Patients walk up a short sheet-steel ramp at the back of a treadmill. This part closes one side of the ramp, carries its edge and fixes it to the treadmill's base. Distances run rearward from the line of the fixing bolts; heights are from the floor.

- Ramp sheet, underside: level at 175 mm high from 26 to 77 mm, then straight down to 5 mm high at 467 mm.
- Base: a flat upright lug with two M8 threads, 32 and 82 mm high.
- A pivot bolt's head, 24 mm across, stands out of that lug 62 mm ahead of the bolt line, 88 mm high.
- Load: a 150 kg patient stepping on the ramp's very edge.
- The ramp must come off for transport.
- Wet-cleaned floor.
- 120 a year.

The floor can carry the patient directly, so the cheek stands on it along its whole lower edge and the bolts only hold the ramp in place. A 3 mm sheet of S235 is then ample: 1,472 N on a 50 mm length of it is about 10 MPa. It would buckle before it yields, but where it is tallest, 175 mm, such a strip hinged at both ends bears π² × 210,000 × 112.5 / 175² = 7,600 N, five times the load.

Its upper edge follows the ramp's underside, and the sheet lies on it and is welded along it. Forward, a tab 110 mm high laps the lug and has two 9 mm holes for the M8 bolts, so two bolts a side free the ramp. The tab ends 22 mm ahead of the bolts, which leaves 28 mm to the pivot bolt's head.

Everything is one flat outline, cut by laser and painted. It has no fold, as the ramp sheet stiffens its upper edge.

The model, in build123d:

```python
"""Ramp cheek. x runs forward, with the fixing bolts at x = -92; y is the height from the floor."""

from math import acos, sin, tan
from build123d import *

CLEAR = {3: 3.4, 4: 4.5, 5: 5.5, 6: 6.6, 8: 9, 10: 11, 12: 13.5}  # ISO 273 medium
RAMP, RAMP_T, RAMP_BOLTS = [(-118, 178), (-170, 178, 8), (-560, 8)], 3, [(-92, 32), (-92, 82)]


def legs(corners, closed=False):
    """The straights (a, b) and arcs (a, middle, b) of a line through corners (x, y) or (x, y, radius)."""
    spots, marks = [Vector(c[0], c[1]) for c in corners], []
    for k, (here, corner) in enumerate(zip(spots, corners)):
        if len(corner) > 2 and corner[2] and (closed or 0 < k < len(spots) - 1):
            a, b = (spots[k - 1] - here).normalized(), (spots[(k + 1) % len(spots)] - here).normalized()
            half, r = acos(a.dot(b)) / 2, corner[2]
            marks.append((here + a * (r / tan(half)), here + (a + b).normalized() * (r / sin(half) - r), here + b * (r / tan(half))))
        else:
            marks.append((here,))
    out = []
    for mark, after in zip(marks, marks[1:] + marks[:closed]):
        out += [(mark[-1], after[0])] * ((mark[-1] - after[0]).length > 1e-6) + [after] * (len(after) == 3)
    return out


def wire(corners, closed=False):
    return Wire([Edge.make_line(*leg) if len(leg) == 2 else Edge.make_three_point_arc(*leg) for leg in legs(corners, closed)])


def beside(corners, gap):
    """The same open line, moved to its left by gap."""
    spots, out = [Vector(c[0], c[1]) for c in corners], []
    ways = [(b - a).normalized() for a, b in zip(spots, spots[1:])]
    for here, corner, a, b in zip(spots, corners, ways[:1] + ways, ways + ways[-1:]):
        at = here + Vector(-a.Y - b.Y, a.X + b.X) * (gap / (1 + a.dot(b)))
        out.append((at.X, at.Y, corner[2] - gap * (1 if a.cross(b).Z > 0 else -1)) if len(corner) > 2 else (at.X, at.Y))
    return out


def outline(corners, mode=Mode.ADD):
    face = Face(wire(corners, True))
    add(face if face.normal_at().Z > 0 else -face, mode=mode)


def holes(d, spots):
    with Locations(*spots):
        Circle(d / 2, mode=Mode.SUBTRACT)


def plate(t, corners, *drilled, windows=()):
    """A flat piece: its outline (or a disc's diameter), holes as (d, spots), and windows."""
    with BuildPart() as part:
        with BuildSketch():
            outline(corners) if isinstance(corners, list) else Circle(corners / 2)
            for d, spots in drilled:
                holes(d, spots)
            for window in windows:
                outline(window, Mode.SUBTRACT)
        extrude(amount=t)
    return part.part


under = beside(RAMP, RAMP_T)

result = plate(RAMP_T, [*under, (under[-1][0], 0), (-70, 0), (-70, 110, 5), (under[0][0], 110)], (CLEAR[8], RAMP_BOLTS))
```
